Three of these rings in a row seal the plunger of an oil-free air pump against 30 MPa, so 9,000 are needed a year. Each slides in a hardened, ground 11 mm bore over a 28 mm stroke, five times a second, and sits in a closed groove 2.5 mm wide with a 7 mm floor, in a plunger 10.94 mm across. An O-ring of 7 mm bore and 1.5 mm cord lies under it, already greased and in place when the ring is fitted by hand, and has to be squeezed by about a fifth.

No oil is allowed, so the sliding face has to lubricate itself: carbon-filled PTFE, turned from bar. A cut ring would leak through its gap at 30 MPa. This one is closed, and PTFE stretches enough to go over the plunger on a cone and be sized back.

The ring is 2.4 mm wide, 0.1 less than its groove, so the O-ring can press it outwards freely. Its 9.4 mm bore leaves 1.2 mm above the groove's floor for the 1.5 mm cord, a squeeze of 20%.

The O-ring stands 10 mm across before it is squeezed, and a square 9.4 mm edge would shave it. Each mouth therefore opens to 10.06 mm over 0.9 mm, at 20 degrees. With both ends alike, the ring can't be fitted the wrong way round. A land 0.6 mm wide remains in the middle to press on the cord.

The part in OpenSCAD (millimetres):

```openscad
// Plunger ring. Both mouths have a lead-in, so it goes over its greased O-ring either way round.

$fn = 96;

HP_BORE = 11;
// ISO 3601-2 lead-in at each mouth: length along the bore, and angle to the axis
O_RING_LEAD = 0.9;
O_RING_ANGLE = 20;
O_RING_EASE = 2 * O_RING_LEAD * tan(O_RING_ANGLE);  // on the diameter
HP_RING_ID = 9.4;
HP_RING_W = 2.4;
HP_RING_MOUTH = [
    [HP_RING_ID + O_RING_EASE, HP_RING_W / 2],
    [HP_RING_ID, HP_RING_W / 2 - O_RING_LEAD]
];
HP_RING_BORE = concat(
    HP_RING_MOUTH,
    [for (i = [1:-1:0]) [HP_RING_MOUTH[i][0], -HP_RING_MOUTH[i][1]]]
);
profile = concat(HP_RING_BORE, [[HP_BORE, -HP_RING_W / 2], [HP_BORE, HP_RING_W / 2]]);

rotate_extrude()
    polygon([for (p = profile) [p[0] / 2, p[1]]]);
```
